A round cover shuts the open end of the reducer that bends a robot's wrist, and lets new grease in at its centre through an M10 × 1 nipple. Take the outer face of the reducer's 160 mm flange as datum: a fixed collar, 125.96 mm in diameter with an O-ring, stands 14 mm out from it, and inside the collar a carrier 112 mm wide reaches 20 mm out and turns at up to 250°/s. Twelve M5 screws on a 148 mm circle pass through cover and flange into the housing behind, and clamp all three. The wrist gets knocked by sheets and is wiped with oil. Yearly need: 2,000.

The bore must seal on the O-ring and run true with the flange face, so both are turned in one clamping from 6061-T6 bar.

The bore is 126 mm wide and 16 mm deep, a little more than the collar. A short lead-in at its mouth eases it over the O-ring. Inside, the end wall lies 22 mm out, which leaves 2 mm to the turning carrier and little dead space for grease.

The side wall is 5 mm thick and the crown 6 mm, enough for the nipple's thread at the centre. A cone joins crown and side, so a sheet that catches the cover slides off.

The flange is 160 mm wide, like the reducer's, and 6 mm thick. The wall above it is 136 mm across, which leaves almost 2 mm beside the 8.5 mm screw heads. Black paint protects the outside.

CAD program (CadQuery, mm):

```python
"""J5 cover. The outer face of the reducer's flange, the brief's datum, lies at z = -86, and outward is -Z: the crown ends at z = -114."""

import cadquery as cq

J5_RING = 160
J5_FACE = -68
J5_SEAT = J5_FACE - 24
J5_CROWN = -114
J5_COVER = [
    (0, J5_CROWN),
    (56, J5_CROWN),
    (68, -104),
    (68, J5_SEAT),
    (J5_RING / 2 - 1, J5_SEAT),
    (J5_RING / 2, -91),
    (J5_RING / 2, -86),
    (63.8, -86),
    (63, -86.8),
    (63, -102),
    (57, J5_CROWN + 6),
    (0, J5_CROWN + 6),
]

cover = cq.Workplane("XZ").polyline(J5_COVER).close().revolve(360, (0, 0), (0, 1))

# M10 x 1 thread through the crown
cover = cover.faces("<Z").workplane(origin=(0, 0, 0)).hole(10)

# clearance holes for the M5 case bolts
cover = (
    cover.faces("<Z")
    .workplane(origin=(0, 0, 0))
    .polarArray(148 / 2, 15, 360, 12)
    .hole(5.5)
)

result = cover
```
